Near each end of its travel, a lift's guide block must trip an inductive sensor. We need the piece on the block that does it; one design should serve both ends, 200 a year.

Datum is the block's centre on the rail's axis. The block is 45 mm long, and its flat side has two M3 threads, 2 mm toward the column and 14.5 mm above and below centre. The sensor's 10 mm face is parallel to that side, 2 mm inside its plane, with its middle 25.5 mm toward the column. The column begins at 35 mm. The sensor detects steel at up to 4 mm.

When the block meets its buffer, the sensor's middle is 15.5 mm from the block's centre, toward that end. It must trip 12 mm earlier, adjustable by 2 mm each way, and stay tripped from there on.

The sensor wants steel, and the block's side already lies 2 mm from its face, so a flat plate screwed to that side is enough. I cut it by laser from 1.52 mm DC01 and blacken it.

The edge that trips the sensor belongs 15.5 + 12 = 27.5 mm from the block's centre. Made symmetrical, the flag is 55 mm long and fits either end. The steel behind that edge keeps the sensor covered right up to the buffer.

Across, it runs from 3 mm on the far side of the rail's axis to 32 mm toward the column. That covers the whole sensing face, which ends at 30.5 mm, and stays 3 mm off the column. Two upright slots for M3, with 5 mm between the centres of their ends, let the fitter shift it by 2.5 mm each way. The corners are rounded to 3 mm.

The model, in build123d:

```python
"""Switch flag. Its slots set the height at which the sensor trips.

X points to the column, Y up and Z away from the block. The origin lies on the block's side, straight out from the block's centre.
"""

from build123d import *

CLEAR = {2: 2.4, 3: 3.4, 4: 4.5, 5: 5.5, 6: 6.6, 8: 8.5}
FLAG_X = (-3, 32)
FLAG_L = 55
FLAG_T = 1.52
FLAG_SCREWS, FLAG_SLOT = [(2, -14.5), (2, 14.5)], 5

with BuildPart() as flag:
    with BuildSketch():
        with Locations((sum(FLAG_X) / 2, 0)):
            RectangleRounded(FLAG_X[1] - FLAG_X[0], FLAG_L, 3)
        with Locations(*FLAG_SCREWS):
            SlotCenterToCenter(FLAG_SLOT, CLEAR[3], rotation=90, mode=Mode.SUBTRACT)
    extrude(amount=FLAG_T)

result = flag.part
```
